At the wrist of a toy robot arm the gripper swings between two brackets. This one carries the side where the gripper's motor hangs.

Datum: the wrist axis. z = 0 is the arm's middle plane, with z outward on this side; x points to the fingertips.

- It is fixed to a gearbox face at z = 14.5, where holes for 2.6 mm tapping screws lie at (−28, ±15.8). The gearbox's rounded end reaches x = −19.
- The gripper's peg, 6 mm across, comes in from outside and ends at z = 4. Its 10 mm shoulder stops at z = 9.5.
- The gripper swings 60° either way. Its motor takes up all room beyond z = 9.8 within 15 mm of the axis and ahead of it. Its housing passes 15 mm ahead of the axis below z = 2, and 21 mm ahead above that.
- The opposite bracket ends in a round barrel, 28 mm across, at z = −2.8. The two should look like one.
- Load: up to 8 N at the fingertips, 116 mm out.
- 100,000 a year, indoors.

The gearbox face and the bearing lie at different heights, and the motor swings in between. So the bracket steps inward: a foot at z = 14.5, then at x = −17 a nearly upright wall, 1.9 mm thick, that passes just ahead of the gearbox's end, down to a plate between z = 7 and 9.3. That keeps it 0.5 mm under the motor, and 0.2 mm under the peg's shoulder.

It is injection moulded in ABS, which is stiff enough for 8 N and gives the step without any joint. The foot is a 1.8 mm web inside a rim 4 mm high, with a middle rib. Screw heads are sunk into the web on a 0.9 mm floor.

The peg turns in a bore 5.8 mm long, 6.3 mm at the mouth and about 6.2 at its inner end. A short boss inside the barrel gives it that length, because the plate alone is only 2.3 mm thick. The barrel, 28 mm across, runs down to within 0.05 mm of its partner. It is hollow, so its wall stays near 1.8 mm.

The model, in build123d:

```python
"""Far bracket."""

import math
from functools import cache
from build123d import *

SHOULDER_X = 4.5
FOREARM = 117
CRANK_AT = 66
DRAFT, FINE = 1, 0.6  # degrees; FINE on ribs, bores and faces that locate
WALL = 1.8
PLAY = 0.2  # running fits
CLEAR = 2.8
HEAD_ROOM = 5.4
PIVOT_D = 6
PIVOT_ROOT = 6.1
SEAT_T = 0.9
BOX_MID = -SHOULDER_X
BOX_FACE = 14.5
CORNER_X, CORNER_Y = 18.5, 15.8
HUB_R = 18.5
BRACKET_R, BRACKET_END, BRACKET_KNEE, BRACKET_W, BRACKET_RIM = 15, -33, -25, 45, 18.5
BARREL_R = 14
BARREL_SEAM = 2.8
BARREL_END = 9.3
BRACKET_STEP = -17


def polar(r, angle, origin=(0, 0)):
    return origin[0] + r * math.cos(math.radians(angle)), origin[1] + r * math.sin(math.radians(angle))


def both_sides(*places):
    return [(x, side * y) for x, y in places for side in (1, -1)]


BRACKET_HOLES = both_sides((CRANK_AT - FOREARM - BOX_MID + CORNER_X, CORNER_Y))
CUT = Mode.SUBTRACT
STANDING = (Align.CENTER, Align.CENTER, Align.MIN)


def level(z):
    return Plane.XY.offset(z)


def area(x0, x1, y0, y1, radius=0, mode=Mode.ADD):
    """A rectangle between limits, in the open sketch."""
    with Locations(((x0 + x1) / 2, (y0 + y1) / 2)):
        if radius:
            RectangleRounded(abs(x1 - x0), abs(y1 - y0), radius, mode=mode)
        else:
            Rectangle(abs(x1 - x0), abs(y1 - y0), mode=mode)


def discs(places, d, mode=Mode.ADD):
    with Locations(*places):
        Circle(d / 2, mode=mode)


def outline(*points, mode=Mode.ADD):
    """A polygon through the points, in the open sketch."""
    turning = sum(a[0] * b[1] - b[0] * a[1] for a, b in zip(points, points[1:] + points[:1]))
    Polygon(*(points if turning > 0 else points[::-1]), align=None, mode=mode)


def drafted(amount, mode=Mode.ADD, angle=DRAFT, both=False):
    """Extrudes the pending sketch along z, with every side leaning in by the draft."""
    solids = []
    for prism in extrude(amount=amount, dir=(0, 0, 1), mode=Mode.PRIVATE).solids():
        start = prism.faces().sort_by(Axis.Z)[0 if amount > 0 else -1].center().Z
        neutral = Plane((0, 0, start), z_dir=(0, 0, amount))
        solid = prism.draft([f for f in prism.faces() if abs(f.normal_at().Z) < 0.01], neutral, angle)
        solids.append(solid.fuse(solid.mirror(neutral)) if both else solid)
    add(solids, mode=mode)


def boss(places, d, start, end, mode=Mode.ADD, angle=FINE):
    """Round bosses or cored holes, d across at start and narrowing toward end."""
    small = d / 2 - abs(end - start) * math.tan(math.radians(angle))
    radii = (d / 2, small) if end > start else (small, d / 2)
    with Locations(*[(x, y, min(start, end)) for x, y in places]):
        Cone(*radii, abs(end - start), align=STANDING, mode=mode)


def pin(places, d, start, end, mode=Mode.ADD):
    """Straight round holes, for the screws and their heads."""
    with Locations(*[(x, y, min(start, end)) for x, y in places]):
        Cylinder(d / 2, abs(end - start), align=STANDING, mode=mode)


def lead_in(places, d, mouth, way, size=0.3):
    """Chamfers the mouth of holes that run from that height in the given direction."""
    boss(places, d + 2 * size, mouth, mouth + way * size, CUT, 45)


@cache
def bracket_outline(inset=0.0):
    knee = (BRACKET_KNEE - inset * 0.2, BRACKET_W / 2 - inset)
    nose = polar(BRACKET_R - inset, math.degrees(math.atan2(knee[1], knee[0]) - math.acos((BRACKET_R - inset) / math.hypot(*knee))))
    with BuildSketch() as sketch:
        with BuildLine():
            upper = [nose, knee, (BRACKET_END + inset, knee[1])]
            Polyline(*upper, *[(x, -y) for x, y in upper[::-1]])
            ThreePointArc((nose[0], -nose[1]), (BRACKET_R - inset, 0), nose)
        make_face()
        discs([(CRANK_AT - FOREARM, 0)], 2 * (HUB_R + 1 + inset), CUT)
    return sketch.sketch


BRACKET_WEB, BRACKET_SEAT, FAR_BEARING = BOX_FACE + WALL, BOX_FACE + SEAT_T, 3.5


@cache
def make_far_bracket():
    inner = BARREL_END - 2.3
    with BuildPart() as part:
        with BuildSketch(level(BOX_FACE)):  # foot on the gearbox lid
            add(bracket_outline())
            area(BRACKET_STEP, BRACKET_R, -BRACKET_W, BRACKET_W, mode=CUT)
        drafted(BRACKET_RIM - BOX_FACE)
        with BuildSketch(level(BRACKET_RIM)):
            add(bracket_outline(1.7))
            area(BRACKET_STEP - 1.7, BRACKET_R, -BRACKET_W, BRACKET_W, mode=CUT)
            Rectangle(4 * BRACKET_END, 2.4, mode=CUT)
        extrude(amount=BRACKET_WEB - BRACKET_RIM, mode=CUT)
        with BuildPart():  # it steps in to clear the gripper's motor
            with BuildSketch(Plane.XZ):
                outline((BRACKET_STEP - 1.9, BOX_FACE), (BRACKET_STEP - 1.7, inner), (BRACKET_R + 1, inner), (BRACKET_R + 1, BARREL_END), (BRACKET_STEP + 0.15, BARREL_END), (BRACKET_STEP, BOX_FACE))
            extrude(amount=BRACKET_W, both=True)
            with BuildSketch(level(BOX_FACE)):
                add(bracket_outline())
            drafted(inner - BOX_FACE, Mode.INTERSECT, FINE)
        boss([(0, 0)], 2 * BARREL_R, inner, 0.05 - BARREL_SEAM)  # far half of the barrel
        with BuildSketch(level(-BARREL_SEAM)):
            Circle(BARREL_R - 1.75)
        drafted(inner + BARREL_SEAM, CUT, FINE)
        boss([(0, 0)], PIVOT_D + 3.6, inner, FAR_BEARING)
        boss([(0, 0)], PIVOT_ROOT + PLAY, BARREL_END, FAR_BEARING, CUT)
        lead_in([(0, 0)], PIVOT_ROOT + PLAY, BARREL_END, -1, 0.5)
        pin(BRACKET_HOLES, HEAD_ROOM, BRACKET_SEAT, BRACKET_WEB, CUT)
        pin(BRACKET_HOLES, CLEAR, BOX_FACE, BRACKET_SEAT, CUT)
    return part.part


result = make_far_bracket()
```
